We need the middle contact of a nineteen-pin signal connector on a robot tool changer. At each coupling a spring contact comes down on its tip. The other eighteen tips lie 1.5 mm below the mating plane; this one must close 1 mm of travel after them, and part first.

All depths are from that plane. The pin stands upright in a 2 mm hole through a PEEK web, which lies from 7 to 11 mm down. Under the web is a cup, filled with epoxy to 19 mm down once an AWG 26 wire has been joined to the pin there. The pin must hold its height before the epoxy is poured. Its nearest neighbours, 3 mm across, stand 5.2 mm from its axis.

It carries 0.5 A at 24 V, some 200 couplings a day, and the recess above the web can get splashed. 400 a year.

To close 1 mm after the others, the tip must lie 2.5 mm below the mating plane, so the pin stands 4.5 mm above the web. It is turned from C360 brass, which cuts and solders easily, and plated with gold over nickel so that splashes leave no oxide film on the tip.

A 3 mm collar rests on the web. It sets the height and takes the push of the spring contact, and it leaves 5.2 − 3 = 2.2 mm to the neighbours. The 2.02 mm shank is pressed into the 2 mm hole, which holds the pin until it is potted.

Below the web a waist, 1.6 mm across and 1.1 long, lets the epoxy key in. The tail ends in a solder cup, 1.2 mm wide and 2.5 deep, for the wire. Its end lies 15.5 mm down, so 3.5 mm of epoxy covers the joint. The cup's wall sees 0.5 / 1.7 = 0.3 A/mm².

The model, in FreeCAD:

```python
"""Short pin. It stands upright, with z = 0 on the web's top, 7 mm below the mating plane."""

from math import radians, tan

import FreeCAD as App
import Part
from FreeCAD import Vector

WEB = 4
PIN_D = 1.6
COLLAR_D = 3
COLLAR_H = 1.2
SHORT_PIN_H = 4.5  # the middle pin closes last and parts first: the robot's half of the changer switches the power by it
PIN_HOLE, PIN_TIGHT, TAIL_D, TAIL_L, CUP_D, CUP_DEPTH = 2, 0.02, 1.9, 4.5, 1.2, 2.5
PIN_LEAD, WAIST_D, WAIST_L = 0.3, 1.6, 1.1  # the epoxy keys into the waist


def turned(*profile):
    """A solid of revolution from (diameter, z) corners."""
    points = [Vector(d / 2, 0, z) for d, z in profile]
    face = Part.Face(Part.makePolygon(points + points[:1]))
    return face.revolve(Vector(0, 0, 0), Vector(0, 0, 1), 360)


def drilled(d, depth):
    """A blind hole down from z = 0, with the point of a 140 degree drill."""
    return turned((0, 0), (d, 0), (d, -depth), (0, -depth - d / 2 * tan(radians(20))))


height = SHORT_PIN_H

shank, waist, end = PIN_HOLE + PIN_TIGHT, -WEB - PIN_LEAD, -WEB - TAIL_L
pin = turned((0, height), (PIN_D, height), (PIN_D, COLLAR_H), (COLLAR_D, COLLAR_H), (COLLAR_D, 0), (shank, 0),
             (shank, -WEB), (TAIL_D, waist), (WAIST_D, waist), (WAIST_D, waist - WAIST_L), (TAIL_D, waist - WAIST_L),
             (TAIL_D, end), (0, end))
rim = [e for e in pin.Edges if isinstance(e.Curve, Part.Circle) and abs(e.CenterOfMass.z - height) < 1e-4]
pin = pin.makeFillet(PIN_D / 2 - 0.1, rim)

cup = drilled(CUP_D, CUP_DEPTH)
cup.Placement = App.Placement(Vector(0, 0, end), App.Rotation(Vector(1, 0, 0), 180))
pin = pin.cut(cup)

result = pin
Part.show(result)
```
